The last gear of a robot car's gearbox also has to carry the road wheel, at 90 rpm with up to 0.14 N m, and a knock on the tyre bends its shaft with 0.65 N m. On the wheel axis, with +z toward the wheel, a hardened steel axle of 2 mm runs from z = -8.4 to 15.6, knurled to 2.2 mm from 6.0 to 9.5; it must turn with this part, and another gear spins on it up to z = 4.9. A nylon pinion of 15 teeth, module 0.5 (shift +0.15), stands 11.15 mm away from z = 4.8 to 8.0 and drives at 2 to 1, with its own larger wheel passing below at z = 4.8; the housing has its floor at z = 8.1 and a 6 mm bore up to 10.2, and the wheel's socket takes a 5.4 mm shaft, 3.7 mm across flats, from 10.6 to 18.4. Yearly need 10,000, greased, no hand trimming.

Gear and wheel shaft are one acetal moulding, so the torque crosses no joint. Acetal alone wouldn't survive the knock: across the flats it would see 650 / 10.4 = 62 MPa, about its yield. It is therefore moulded over the steel axle, which fills the shaft's core to z = 15.6 and is held by its knurl.

The 30 teeth are 2.9 mm wide, from z = 5.0 to 7.9, nearly all the length that the neighbours leave. A low collar 8.6 mm across runs against the housing's floor with 0.1 mm of play, and keeps the teeth off it. Above it a 5.8 mm journal turns in the 6 mm bore.

The pinion's larger wheel passes only 0.2 mm from the gear's back, and a gate stub can stand 0.5 mm high. So the gate lies in a pocket 0.6 mm deep, 4.5 mm from the axis. The shaft's end is chamfered to start the wheel.

CAD program (CadQuery, mm):

```python
"""Output gear. Gear and wheel shaft in one, moulded over the steel axle. It runs in the case's bore, and the axle in the cover."""

from math import acos, cos, degrees, pi, radians, sin, sqrt, tan
import cadquery as cq

FINE_DRAFT = 0.6
BOX_HALF_W = 9.4
BOX_WALL = 1.3
FLOOR_Z = BOX_HALF_W - BOX_WALL
PIN_D = 2
GEAR_AXLE_L = 24
LEAD_IN = 0.3
GEAR_AXLE_Z = -8.4
KNURL_D, KNURL_RIBS, KNURL_L = 2.2, 12, 3.5
SHAFT_D, SHAFT_AF, SHAFT_SHOULDER, SHAFT_END = 5.4, 3.7, 10.6, 18.4  # the wheel shaft of a TT gearmotor
JOURNAL_D = 5.8
JOURNAL_BORE = 6
MODULE, PRESSURE_ANGLE, BACKLASH = 0.5, 20, 0.08
DEDENDUM, ROOT_RISE = 1.3, 0.08
OUTPUT_TEETH = 30
LAST_SHIFT = 0.15
END_PLAY = 0.1
SECOND_Z = (-1.1, 0.7, 4.9)  # wheel from, wheel to, pinion to
OUTPUT_Z = (SECOND_Z[2] + END_PLAY, 7.9)
GATE_R, GATE_POCKET_D, GATE_POCKET_DEPTH = 4.5, 2.8, 0.6  # the gears are gated outside their thrust faces


def polar(radius, angle):
    return radius * cos(radians(angle)), radius * sin(radians(angle))


def at(z):
    return cq.Workplane("XY", origin=(0, 0, z))


def flatted(z, diameter, across_flats):
    """A circle with two flats, above and below."""
    y = across_flats / 2
    x = sqrt((diameter / 2) ** 2 - y**2)
    return (
        at(z)
        .moveTo(-x, -y)
        .lineTo(x, -y)
        .threePointArc((diameter / 2, 0), (x, y))
        .lineTo(-x, y)
        .threePointArc((-diameter / 2, 0), (-x, -y))
        .close()
    )


def gear_outline(z, teeth, shift):
    """Involute teeth with round roots; each flank is an arc through three points of the involute."""
    angle = radians(PRESSURE_ANGLE)
    pitch_r = MODULE * teeth / 2
    base_r, tip_r, root_r = pitch_r * cos(angle), pitch_r + MODULE * (shift + 1), pitch_r + MODULE * (shift - DEDENDUM) + ROOT_RISE
    thickness = MODULE * (pi / 2 + 2 * shift * tan(angle)) - BACKLASH

    def half_angle(radius):
        roll = acos(min(base_r / radius, 1))
        return degrees(thickness / (2 * pitch_r) + tan(angle) - angle - tan(roll) + roll)

    middle_r = base_r + 0.45 * (tip_r - base_r)
    outline = at(z).moveTo(*polar(root_r, -half_angle(root_r)))
    for k in range(teeth):
        middle = 360 * k / teeth
        outline = (
            outline.lineTo(*polar(base_r, middle - half_angle(base_r)))
            .threePointArc(polar(middle_r, middle - half_angle(middle_r)), polar(tip_r, middle - half_angle(tip_r)))
            .lineTo(*polar(tip_r, middle + half_angle(tip_r)))
            .threePointArc(polar(middle_r, middle + half_angle(middle_r)), polar(base_r, middle + half_angle(base_r)))
            .lineTo(*polar(root_r, middle + half_angle(root_r)))
            .threePointArc(
                polar(root_r - ROOT_RISE, middle + 180 / teeth),
                polar(root_r, middle + 360 / teeth - half_angle(root_r)),
            )
        )
    return outline.close()


def gate_pocket(back):
    """It sinks the gate's stub into the back of a wheel that runs close over another gear."""
    return (
        cq.Workplane("XY", origin=(GATE_R, 0, back))
        .circle(GATE_POCKET_D / 2)
        .extrude(GATE_POCKET_DEPTH, taper=30)
    )


def knurl(z):
    """The ribs of a straight knurl rolled on a 2 mm shaft."""
    points = [polar(KNURL_D / 2 if k % 2 else PIN_D - KNURL_D / 2, 180 * k / KNURL_RIBS) for k in range(2 * KNURL_RIBS)]
    return at(z).polyline(points).close().extrude(KNURL_L)


def make_gear_axle():
    """In the gearbox's frame."""
    return (
        at(GEAR_AXLE_Z)
        .circle(PIN_D / 2)
        .extrude(GEAR_AXLE_L)
        .edges("%CIRCLE")
        .chamfer(LEAD_IN)
        .union(knurl(OUTPUT_Z[0] + 1))
    )


back, face = OUTPUT_Z
gear = (
    gear_outline(back, OUTPUT_TEETH, -LAST_SHIFT)
    .extrude(face - back)
    .union(at(face).circle(JOURNAL_BORE / 2 + BOX_WALL).extrude(FLOOR_Z - END_PLAY - face))
    .union(at(face).circle(JOURNAL_D / 2).extrude(SHAFT_SHOULDER - face))
    .union(flatted(SHAFT_SHOULDER, SHAFT_D, SHAFT_AF).extrude(SHAFT_END - SHAFT_SHOULDER, taper=FINE_DRAFT))
    .faces(">Z")
    .edges()
    .chamfer(0.4)
    .cut(make_gear_axle())
    .cut(gate_pocket(back))
)

result = gear
```
